Inside a rotating camera head, one plate carries the front bearing, the rotation motor and a circuit board. Zero is the shoulder in the barrel on which it rests; forward is positive.

- Barrel: 88 mm bore, with three M3 threads evenly spaced on a 78 mm circle, one of them opposite the motor, at (39, 0). On the +Y side a gas valve reaches in to 42.3 mm from the axis.
- Bearing: 6903 (17 × 30 × 7), from 4.5 to 11.5 mm, on the barrel's axis; about 60 N radially. It must stay put in a warm head.
- Motor: 16 mm across, 28.8 mm off the axis, with its face at 3 mm and its shaft pointing backward. It has a 6 mm boss and two M2 threads, 11 mm apart.
- Board: three M2.5 standoffs, at (−12, ±25) and (29, 0), with the motor at (−28.8, 0).
- One thin sensor lead passes at (6, 27), on the valve's side.

Dry inside. 150 plates a year.

Bearing seat and rim must be concentric, because the head turns true only if they are. Both are turned in 6061; the off-centre holes are then milled.

The disc is 87.9 mm across and 4 thick, and centres in the barrel's bore. A flat 41 mm from the axis clears the valve by 1.3 mm. Three countersunk M3 screws hold it.

A 40 mm boss carries the bearing between a shoulder and a circlip, because an aluminium seat loosens its grip when warm. The boss cannot grow much: the motor's 16.5 mm recess begins 28.8 − 8.25 = 20.55 mm from the axis, and the boss ends at 20.

That recess is 1 mm deep and leaves 3 mm under the motor's face, where a 6.1 mm hole centres its boss. A 5.8 mm hole takes a soft sleeve, so the lead does not chafe on the edge.

CAD program (OpenSCAD, mm):

```openscad
// Motor plate. Z runs forward along the barrel's axis; the shoulder on which the plate rests lies at Z = 85.

$fn = 96;
eps = 0.01;

CLEAR = [[2, 2.4], [3, 3.4]];
SINK = 2.24;  // countersink over screw diameter, ISO 10642
LEAD_IN = 0.4;
TIGHT = 0.01;  // one ring of each bearing is tight by so much, and the other free by as much, so that nothing is pressed through the balls

B6903_OUTSIDE = 30;
B6903_WIDTH = 7;
B6903_SEAT = B6903_OUTSIDE - TIGHT;  // N7

ROLL_MOTOR_D = 16;
ROLL_MOTOR_BOSS = 6;
ROLL_MOTOR_CIRCLE = 11;
BARREL_BORE = 88;
ROLL_BEARING = 89.5;
ROLL_MODULE = 0.9;
SUN_TEETH = 48;
ROLL_PINION_TEETH = 16;
ROLL_CENTRES = ROLL_MODULE * (SUN_TEETH + ROLL_PINION_TEETH) / 2;
PLATE_SLEEVE_D = 6;
SLEEVE_TIGHT = 0.2;
PLATE_AT = 85;
PLATE_T = 4;
PLATE_BOSS_D = 40;
PLATE_BOSS_END = 100.5;
PLATE_FLAT = 41;
PLATE_CIRCLE = 78;
PLATE_SCREWS = 3;
PLATE_PLAY = 0.1;
ROLL_MOTOR_AT = 88;
HEAD_BOARD_HOLES = [[-12, 25], [-12, -25], [29, 0]];
HOME_PLUG = [6, 27];

top = PLATE_AT + PLATE_T;
deep = PLATE_BOSS_END - ROLL_BEARING;
clip = ROLL_BEARING + B6903_WIDTH;

// A round through hole: corners [diameter, depth] from the mouth inward.
module hole(steps) {
    first = steps[0];
    last = steps[len(steps) - 1];
    rotate_extrude()
        polygon(concat(
            [[0, eps - first[1]], [first[0] / 2, eps - first[1]]],
            [for (s = steps) [s[0] / 2, -s[1]]],
            [[last[0] / 2, -last[1] - eps], [0, -last[1] - eps]]
        ));
}

module through(d, depth) {
    hole([[d, 0], [d, depth]]);
}

module countersunk(m, thick) {
    clear = lookup(m, CLEAR);
    hole([[SINK * m, 0], [clear, (SINK * m - clear) / 2], [clear, thick]]);
}

module groove(d_from, d_to, z_from, z_to) {
    rotate_extrude()
        translate([d_from / 2, z_from])
            square([(d_to - d_from) / 2, z_to - z_from]);
}

// A round section with its flat at y = flat.
module flatted(d, flat) {
    difference() {
        circle(d = d, $fn = 192);
        translate([-d, flat])
            square([2 * d, d]);
    }
}

difference() {
    union() {
        translate([0, 0, PLATE_AT])
            linear_extrude(PLATE_T)
                flatted(BARREL_BORE - PLATE_PLAY, PLATE_FLAT);  // the flat clears the valve
        translate([0, 0, PLATE_AT + PLATE_T / 2])
            cylinder(d = PLATE_BOSS_D, h = PLATE_BOSS_END - PLATE_AT - PLATE_T / 2);
    }

    // bearing seat with its lead-in
    translate([0, 0, PLATE_BOSS_END])
        hole([
            [B6903_SEAT + 2 * LEAD_IN, 0],
            [B6903_SEAT, LEAD_IN],
            [B6903_SEAT, deep],
            [26, deep],
            [26, PLATE_BOSS_END - PLATE_AT]
        ]);
    groove(B6903_OUTSIDE - 1, 31.4, clip, clip + 1.3);  // DIN 472 30 x 1.2

    // plate screws
    for (k = [0 : PLATE_SCREWS - 1])
        rotate([0, 0, 360 * k / PLATE_SCREWS])
            translate([PLATE_CIRCLE / 2, 0, top])
                countersunk(3, PLATE_T);

    // roll motor and its screws
    translate([-ROLL_CENTRES, 0, top]) {
        hole([
            [ROLL_MOTOR_D + 0.5, 0],
            [ROLL_MOTOR_D + 0.5, top - ROLL_MOTOR_AT],
            [ROLL_MOTOR_BOSS + 0.1, top - ROLL_MOTOR_AT],
            [ROLL_MOTOR_BOSS + 0.1, PLATE_T]
        ]);
        for (s = [1, -1])
            translate([0, s * ROLL_MOTOR_CIRCLE / 2, 0])
                through(lookup(2, CLEAR), PLATE_T);
    }

    // sleeve of the home plug
    translate([HOME_PLUG[0], HOME_PLUG[1], top])
        through(PLATE_SLEEVE_D - SLEEVE_TIGHT, PLATE_T);

    // head board
    for (p = HEAD_BOARD_HOLES)
        translate([p[0], p[1], top])
            through(2.5, PLATE_T);
}
```
